Design the body that holds a live 4.0 pin and receives a solar string's plug. x = 0 is the back of its collar, x toward the cable.

The incoming plug stops with its shoulder at x = −41. Its barrel is 8.0 × 22.5, the first 4.5 a step of 9.2 with an O-ring standing 10.3 across. Two arms, 11 long, 5 high and 16.2 across, have 0.7 barbs, hooked 15°, 7.5 from the shoulder. They must hold 80 N and open only to a tool. Turned by a quarter, the plug must stop over 5 mm short of home.

The pin enters from behind, tip at −28.5. Its two catches spread to 5.2 and end at −9.2; it takes 40 N backward. Its two walls, whose top corners lie on a 5.7 circle at −1.3, must stop it going forward.

Behind: crimp room 8.0 to x = 13; seal seat 10.0 from 13 to 20; clamp ring with four lugs 2.2 × 1.35; M14 × 1.5 nut stopping at 0.4, with 24 teeth, 15.2 to 16.2 across. Outdoors, 120,000 a year.

Polycarbonate, UV-stable and flame-retardant, is injection moulded here because the barrel's fit must not swell with damp.

A cone from 10.8 leads the O-ring into a 9.7 mouth. Beyond it the bore guides the barrel at 8.1 on six narrow lands. Between them it is drafted, so the core comes out.

The arms pass flared slots, 5.4 high, and their barbs spring into side windows. The catch edge lies 7.1 behind the face, which gives 0.4 of play, and is hooked by 15° to match. The barbs end 0.6 below the 18.8 body, where a tool reaches them.

A rib underneath, 3 behind the face, meets an arm of a turned plug about 8 short of home.

A neck of 4.2, 7 long, steadies the pin, and its front edge at −9 holds the catches. The cone behind the neck stops the pin's walls. Pockets thin the body. The spigot carries thread, notches and two pawls for the nut.

The model, in build123d:

```python
"""Male housing."""

from math import radians, tan
from build123d import *

DRAFT, CORE_DRAFT = 1, 0.5
EDGE, LEAD_IN = 0.3, 0.5  # broken edges, and chamfers that guide
SINK = 0.5  # how far a feature reaches into the body that carries it
BODY_D, BODY_H, ROOF_R, COLLAR_L = 18.8, 12, 16, 2
POCKET_W, POCKET_R = 1.9, 0.4
SIDE_POCKET_Y, SIDE_POCKET_FLOOR = 6.5, 1.2
TOP_POCKET_Y, TOP_POCKET_FLOOR = 3.6, 4
RIB_PITCH, RIB_FLOOR = 3, 5.8
THREAD_D = 14
THREAD_L = 18.5
SPIGOT_D, SPIGOT_L, SEAT_D, SEAT_L, SEAT_MOUTH_D = 12, 20, 10, 7, 10.8
SEAT_X = SPIGOT_L - SEAT_L
LUGS, LUG_W, LUG_L, LUG_PLAY = 4, 2.5, 1.5, 0.15  # they key the pinch ring to the spigot
REAR_BORE_D, NECK_BACK, NECK_PLAY = 8, -2, 0.2
MALE_NECK = -9
ARM_Y = 8.1
ARM_H = 5
BARB_X = 7.5
HOOK_ANGLE = 15
LATCH_PLAY = 0.4
FACE_X, MOUTH_D, MOUTH_L, BORE_D, BORE_L, PIN_D = -41, 9.7, 5, 8.1, 23, 4
ENTRY_D, ENTRY_L, THROAT_L = 10.8, 1.2, 0.8  # cones that lead in the O-ring and the barrel
GUIDES, GUIDE_ARC = 6, 10  # lands, so many degrees wide, keep the bore at 8.1 up to its throat and the O-ring on centre
SLOT_Y, SLOT_H, SLOT_FLARE = 5.9, ARM_H + 0.4, 0.3  # SLOT_Y: the floor
WINDOW_X, WINDOW_Y, WINDOW_L = FACE_X + BARB_X - LATCH_PLAY, 5.5, 5.5  # its floor stops an arm that is pressed in
BLOCK_X, BLOCK_T = FACE_X + 3, 1.5  # a rib underneath, which stops an arm of a plug that is turned wrong before the contacts meet
MALE_RAMP, MALE_SIDE_POCKETS, MALE_TOP_POCKET = -10, [(-26.5, -15.5), (-14, -3.5)], (-16.5, -10.5)
NUT_GAP = 0.4
LAND_D = 17.6
PAWL_D, PAWL_L, PAWL_LAND, PAWL_W = 15.7, 2.5, 0.5, 3
LANCE_RISE = 0.6


def turned(*outline):
    """A solid of revolution about X, from (x, diameter) corners."""
    with BuildPart() as part:
        with BuildSketch():
            Polygon(*[(x, d / 2) for x, d in outline], align=None)
        revolve(axis=Axis.X)
    return part.part


def rod(*steps):
    return turned((steps[0][0], 0), *steps, (steps[-1][0], 0))


def straight(d, start, end):
    return rod((start, d), (end, d))


def drafted(d, length):
    """The diameter of a core, that far toward its root from where it is d."""
    return d + 2 * length * tan(radians(CORE_DRAFT))


def rear_bore(x, d):
    """From d at x, a funnel to the room for the crimp, and the seal's seat with its lead-in"""
    return [(x, d), (x + (REAR_BORE_D - d) / 2, REAR_BORE_D), (SEAT_X, drafted(REAR_BORE_D, SEAT_X - x)), (SEAT_X, SEAT_D),
            (SPIGOT_L - LUG_L - 2 * LEAD_IN, drafted(SEAT_D, SEAT_L - LUG_L)), (SPIGOT_L - LUG_L, SEAT_MOUTH_D), (SPIGOT_L, SEAT_MOUTH_D + LUG_PLAY)]


def lugs(play):
    """The notches in the spigot's end; less their play, the lugs that stand in them"""
    with BuildPart() as part:
        with BuildSketch(Plane.YZ.offset(SPIGOT_L)):
            with PolarLocations(SPIGOT_D / 2, LUGS):
                Rectangle(SPIGOT_D / 2, LUG_W - 2 * play)
        extrude(amount=play - LUG_L)
    return part.part


def pockets(span, places, floor):
    """Drafted core-outs in the top of a housing, and alike in its underside"""
    with BuildPart() as part:
        with BuildSketch(Plane.XY.offset(floor)):
            with Locations([(sum(span) / 2, y) for y in places]):
                RectangleRounded(span[1] - span[0], POCKET_W, POCKET_R)
        extrude(amount=BODY_D / 2, taper=-DRAFT)
        mirror(about=Plane.XY)
    return part.part


def housing_body(front, ramp, side_pockets, top_pocket):
    """Flattened body, ribbed ramp, collar, pawls and threaded spigot."""
    with BuildPart() as part:
        with BuildSketch(Plane.YZ.offset(front)):
            Circle(BODY_D / 2)
            for side in (1, -1):
                with Locations((0, side * (ROOF_R - BODY_H / 2))):
                    Circle(ROOF_R, mode=Mode.INTERSECT)
        extrude(amount=-front - COLLAR_L)
        add(rod((ramp, BODY_H - SINK), (-COLLAR_L, BODY_D), (-EDGE, BODY_D), (0, BODY_D - 2 * EDGE), (NUT_GAP, LAND_D),
                (NUT_GAP, THREAD_D), (THREAD_L, THREAD_D), (SPIGOT_L, SPIGOT_D)))
        with BuildSketch(Plane.YZ):  # pawls, steep against a nut that is turned back
            with PolarLocations(0, 2):
                Polygon((0, SPIGOT_D / 2), (0, PAWL_D / 2), (-PAWL_LAND, PAWL_D / 2), (-PAWL_W, SPIGOT_D / 2), align=None)
        extrude(amount=PAWL_L)
        chamfer(edges().filter_by(Axis.Y).filter_by_position(Axis.X, PAWL_L - EDGE, PAWL_L + EDGE), LEAD_IN)
        add(lugs(0), mode=Mode.SUBTRACT)
        for span in side_pockets:
            add(pockets(span, (SIDE_POCKET_Y, -SIDE_POCKET_Y), SIDE_POCKET_FLOOR), mode=Mode.SUBTRACT)
        add(pockets(top_pocket, (TOP_POCKET_Y, -TOP_POCKET_Y), TOP_POCKET_FLOOR), mode=Mode.SUBTRACT)
        add(pockets((ramp + SINK, -COLLAR_L - EDGE), (RIB_PITCH, 0, -RIB_PITCH), RIB_FLOOR), mode=Mode.SUBTRACT)
    return part.part


def male_bore():
    """Mouth for the O-ring, bore for the barrel, room for the pin's lances, and the long neck that holds the pin on centre."""
    mouth, floor, neck_d, room_d = FACE_X + MOUTH_L, FACE_X + BORE_L, PIN_D + NECK_PLAY, PIN_D + 2 * LANCE_RISE + EDGE
    with BuildPart() as part:
        add(rod((FACE_X, ENTRY_D), (FACE_X + ENTRY_L, MOUTH_D), (mouth, MOUTH_D), (mouth + THROAT_L, BORE_D), (floor, BORE_D),
                (floor, drafted(room_d, MALE_NECK - floor)), (MALE_NECK, room_d), (MALE_NECK, neck_d), *rear_bore(NECK_BACK, drafted(neck_d, NECK_BACK - MALE_NECK))))
        for k in range(GUIDES):  # the bore is drafted between its lands
            with BuildSketch(Rot(X=90 + k * 360 / GUIDES + GUIDE_ARC / 2)):
                Polygon((mouth, room_d / 2), (floor, room_d / 2), (floor, BORE_D / 2), (mouth, drafted(BORE_D, floor - mouth) / 2), align=None)
            revolve(axis=Axis.X, revolution_arc=360 / GUIDES - GUIDE_ARC)
    return part.part


def latch_slots():
    """Ways for the mate's latch arms through the front of the male housing, flared for their tips."""
    flare = FACE_X + 2 * LEAD_IN
    with BuildPart() as part:
        with BuildSketch(Plane.YZ.offset(WINDOW_X + SINK)):
            with Locations(((SLOT_Y + ARM_Y) / 2, 0)):
                Rectangle(ARM_Y - SLOT_Y, SLOT_H)
        extrude(amount=FACE_X - WINDOW_X - SINK, taper=-CORE_DRAFT)
        with BuildSketch():
            Polygon((FACE_X, ARM_Y), (flare, ARM_Y), (FACE_X, ARM_Y + SLOT_FLARE), align=None)
        extrude(amount=SLOT_H / 2, both=True)
        with BuildSketch(Plane.XZ.offset(-ARM_Y)):
            Polygon((FACE_X, SLOT_H / 2), (flare, SLOT_H / 2), (FACE_X, SLOT_H / 2 + SLOT_FLARE), align=None)
            mirror(about=Plane.XZ)
        extrude(amount=ARM_Y - SLOT_Y)
        mirror(about=Plane.XZ)
    return part.part


with BuildPart() as part:
    add(housing_body(FACE_X, MALE_RAMP, MALE_SIDE_POCKETS, MALE_TOP_POCKET))
    with BuildSketch(Plane.XZ):  # the rib underneath
        with Locations((BLOCK_X, 0)):
            Trapezoid(BLOCK_T, BODY_D / 2, 90 - DRAFT, rotation=180, align=(Align.MAX, Align.MIN))
    add(extrude(amount=BODY_H / 2, both=True, mode=Mode.PRIVATE) & straight(BODY_D - EDGE, FACE_X, 0))
    with BuildSketch():  # windows in which the barbs hook
        hook, back = (BODY_D - ARM_Y) * tan(radians(HOOK_ANGLE)), WINDOW_X + WINDOW_L
        Polygon((WINDOW_X, WINDOW_Y), (back, WINDOW_Y), (back, BODY_D), (WINDOW_X - hook, BODY_D), (WINDOW_X, ARM_Y), align=None)
        mirror(about=Plane.XZ)
    extrude(amount=BODY_H, both=True, taper=-CORE_DRAFT, mode=Mode.SUBTRACT)
    add([latch_slots(), male_bore()], mode=Mode.SUBTRACT)

result = part.part
```
